- Covers the small electronic parts at the rear end of a drone's circuit board, and leaves a push button free.
- Datum: the board's top; x from the centre line, y forward from the drone's centre.
- A plate lies 8.8 above the board and ends at y −72.8.
- Two metal standoffs, 3.2 across, join board and plate at (±6.6, −70.3). Their screws clamp board to plate.
- The button's switch is 4.7 wide, 2.3 deep and 3.5 high, in the middle, with its face at the board's rear edge, y −79.8.
- The board is 18.6 wide at the standoffs and 10.4 wide at the rear edge.
- Two posts, 3.5 across, stand ahead at (±5.5, −62.2).
- No load but handling and light knocks. 5,000 a year.

The cover needs no fastening of its own: two bores slide over the standoffs, and board and plate keep it captive. It is 8.7 mm high in a gap of 8.8 mm, so the metal takes the screws' pull and the plastic isn't squeezed.

I mould it in PA6 with walls of mostly about 1 mm round an open hollow, in a plain two-plate mould parted at the rim on the board. The bores are 3.3 mm at the top and open slightly toward the board, for draft.

With a straight front, the corners would be solid ahead of the bores and up to 2.7 mm thick, nearly three times the wall, so they would be likely to sink or hold voids. The front therefore steps back from y −66 to y −67.6 beyond x = ±5.2, with its outer corners rounded by 2.5 mm; that leaves about 1 mm ahead of each bore.

In plan it follows the board's sides, at most 0.1 mm outside them, and its front at y −66 clears the posts. Behind the plate's end the roof slopes down to 4.6 mm, with three shallow scoops and a window in the middle one.

The switch sits in a notch with 0.2 mm of play beside and above it. The flanks of notch and window lean 3°, because there the mould's core shuts against the cavity and would scrape if they were upright.

CAD program (CadQuery, mm):

```python
"""Tail housing."""

import math
import cadquery as cq

DRAFT = 1
SHUT_OFF = 3  # the edges of window and notch lean so much where the mould's halves shut on each other
PLATE_Z = 31.5
HOUSING_SCREW = (6.6, -70.3)
EDGE_R = 0.4
STANDOFF_D = 3.2
BOARD_Z, BOARD_T, TAIL_Y = 21.1, 1.6, -79.8
BOARD_TOP = BOARD_Z + BOARD_T
STANDOFF_L = PLATE_Z - BOARD_TOP
HOUSING_H, HOUSING_WALL = STANDOFF_L - 0.1, 1  # the standoffs take the screws' pull
HOUSING_DRAFT = 0.6
HOUSING_HALF = [(5.2, -66, 0.8), (5.2, -67.6, 0.4), (9.1, -67.6, 2.5), (9.1, -73, 2.5), (5.3, -73, 0.4), (5.3, TAIL_Y, 1.5)]  # the front steps back ahead of the bores, to keep the wall even
HOUSING_ROOM = [(4.2, -67, 0.5), (4.2, TAIL_Y + HOUSING_WALL, 0.5)]
SNOUT_Y, SNOUT_H, SCOOP_Y, SCOOP_DEEP = -73.6, 4.6, -72.8, 2.2
SCOOPS, SCOOP_WINDOW_W = [(-2.4, 2.4), (3.2, 4.2), (-4.2, -3.2)], 4.1  # from x, to x
SWITCH_SIZE = (4.7, 2.3, 3.5)
SWITCH_PLAY = 0.2


def outline(half):
    """A right half and its mirror image as one outline, each square corner rounded by its radius."""
    corners = [(-x, y, r) for x, y, r in half] + half[::-1]
    points = [cq.Vector(x, y, 0) for x, y, _ in corners]
    arcs = []
    for k, (p, corner) in enumerate(zip(points, corners)):
        r = corner[2]
        back = (points[k - 1] - p).normalized()
        on = (points[(k + 1) % len(points)] - p).normalized()
        middle = p + (back + on) * (r * (1 - math.sqrt(0.5)))
        arcs.append((p + back * r, middle, p + on * r))
    edges = []
    for k, arc in enumerate(arcs):
        edges.append(cq.Edge.makeThreePointArc(*arc))
        edges.append(cq.Edge.makeLine(arc[2], arcs[(k + 1) % len(arcs)][0]))
    return cq.Wire.assembleEdges(edges)


def lean(height, angle=DRAFT):
    return height * math.tan(math.radians(angle))


def across_x(corners):
    """A side profile (y, z), drawn across the whole snout."""
    return cq.Workplane("YZ").polyline(corners).close().extrude(HOUSING_H, both=True)


def over_scoop(lower=0.0):
    """All above the floor of the scoops in the snout, lowered by so much."""
    front, rear = HOUSING_H - SCOOP_DEEP - lower, SNOUT_H + 0.6 - lower
    return across_x([(SCOOP_Y + lower, front), (TAIL_Y - 1, rear), (TAIL_Y - 1, 2 * HOUSING_H), (SCOOP_Y + lower + 0.2, 2 * HOUSING_H)])


def shut_off(w, d, y, height):
    """A block of this size at its top, widening downwards to z = 0."""
    grow = 2 * lean(height, SHUT_OFF)
    return cq.Workplane("XY").moveTo(0, y).rect(w + grow, d + grow).extrude(height, taper=SHUT_OFF)


def housing_skin():
    slope = cq.Vector(0, SNOUT_H - HOUSING_H, SNOUT_Y - TAIL_Y)
    skin = (
        cq.Workplane("XY")
        .add(outline(HOUSING_HALF))
        .toPending()
        .extrude(HOUSING_H, taper=HOUSING_DRAFT)
        .cut(across_x([(SNOUT_Y, HOUSING_H), (TAIL_Y, SNOUT_H), (TAIL_Y, 2 * HOUSING_H), (SNOUT_Y, 2 * HOUSING_H)]))
        .faces(cq.selectors.ParallelDirSelector(slope))
        .edges("not >Y")
        .fillet(EDGE_R)
    )
    front, rear = SNOUT_Y + 2, TAIL_Y - 1
    for x0, x1 in SCOOPS:
        scoop = (
            cq.Workplane("XY", origin=(0, 0, HOUSING_H))
            .moveTo((x0 + x1) / 2, (front + rear) / 2)
            .rect(x1 - x0, front - rear)
            .extrude(-HOUSING_H, taper=DRAFT)
        )
        skin = skin.cut(scoop.intersect(over_scoop()))
    return skin


def housing_room():
    """The housing's hollow with its window into the middle scoop and the switch's notch."""
    w, d, h = SWITCH_SIZE
    ceiling = HOUSING_H - HOUSING_WALL
    return (
        cq.Workplane("XY")
        .add(outline(HOUSING_ROOM))
        .toPending()
        .extrude(ceiling, taper=HOUSING_DRAFT)
        .cut(over_scoop(HOUSING_WALL))
        .union(shut_off(SCOOP_WINDOW_W, 2, SCOOP_Y + 0.8, ceiling))
        .union(shut_off(w + 2 * SWITCH_PLAY, d + 0.2, TAIL_Y + d / 2, h + SWITCH_PLAY))
    )


housing = housing_skin().cut(housing_room())

# the bores for the standoffs
r = STANDOFF_D / 2 + 0.05
x, y = HOUSING_SCREW
for side in (1, -1):
    bore = cq.Solid.makeCone(r + lean(HOUSING_H, HOUSING_DRAFT), r, HOUSING_H, pnt=cq.Vector(side * x, y, 0))
    housing = housing.cut(cq.Workplane(obj=bore))

result = housing
```
